- Corner leg of a floor-standing machine that weighs 800 kg filled. The same piece should serve all four corners.
- Heights are from the floor, in mm. The leg stands on a steel foot plate whose top is at 10, and a steel deck lies on it at 700. Both cover its ends completely.
- Rails of 80 x 40 tube, set on edge, meet its inboard side at 80 to 160; at 620 to 700 there are rails too. Their 40 mm depth should be flush with the leg's.
- The front or rear wall lies against one broad side of the leg, and a side wall against one narrow side.
- An M12 levelling screw, 18 across flats, stands in the foot 45 behind the leg's middle and needs room for a spanner.
- Worst case: on an uneven floor two diagonal legs bear everything, 400 kg each.
- 160 a year.

The load is light for any steel tube, so the joints choose the section. I take the rails' own 80 x 40 mm tube, 4 mm thick, in S235. Its 40 mm depth lines up with the rails, its flat sides lie against the walls, and the shop stocks one size.

Two legs bearing the whole machine take 400 x 9.81 = 3,900 N each. Over about 845 mm² at the vent that is 4.6 MPa. The levelling screw bears this load 45 mm behind the leg's middle, so it also bends the leg, with 3,900 x 45 = 175,500 N mm. Over a section modulus of about 10,600 mm³ that adds 17 MPa. The 21 MPa in all is still under a tenth of S235's yield strength of 235 MPa.

The leg is sawn square to 690 mm, the distance from foot plate to deck. Only a vent hole is drilled besides.

Foot and deck shut the tube when they are welded on, and the trapped air would blow through the last of the weld. A 3 mm vent, 240 mm above the lower end, lets it out. The vent goes through both broad sides. One side is always covered by the front or rear wall, so the other stays open whichever corner the leg stands in.

The part in CadQuery (millimetres):

```python
"""Leg, upright: z = 0 is its lower end, 10 above the floor."""

import cadquery as cq

TUBE_W, TUBE_D, TUBE_T, TUBE_R = 80, 40, 4, 6
VENT_D, VENT_AT = 3, 240  # lets the hot air out of a tube as it is welded shut
FOOT_T = 10
DECK_Z = 700


def rounded_bar(width, height, radius, length):
    return (
        cq.Workplane("XY")
        .rect(width, height)
        .extrude(length)
        .edges("|Z")
        .fillet(radius)
    )


length = DECK_Z - FOOT_T

bore = rounded_bar(TUBE_W - 2 * TUBE_T, TUBE_D - 2 * TUBE_T, TUBE_R - TUBE_T, length)
vent = (
    cq.Workplane("XZ", origin=(0, 0, VENT_AT))
    .circle(VENT_D / 2)
    .extrude(TUBE_D, both=True)
)

tube = rounded_bar(TUBE_W, TUBE_D, TUBE_R, length).cut(bore).cut(vent)

result = tube
```
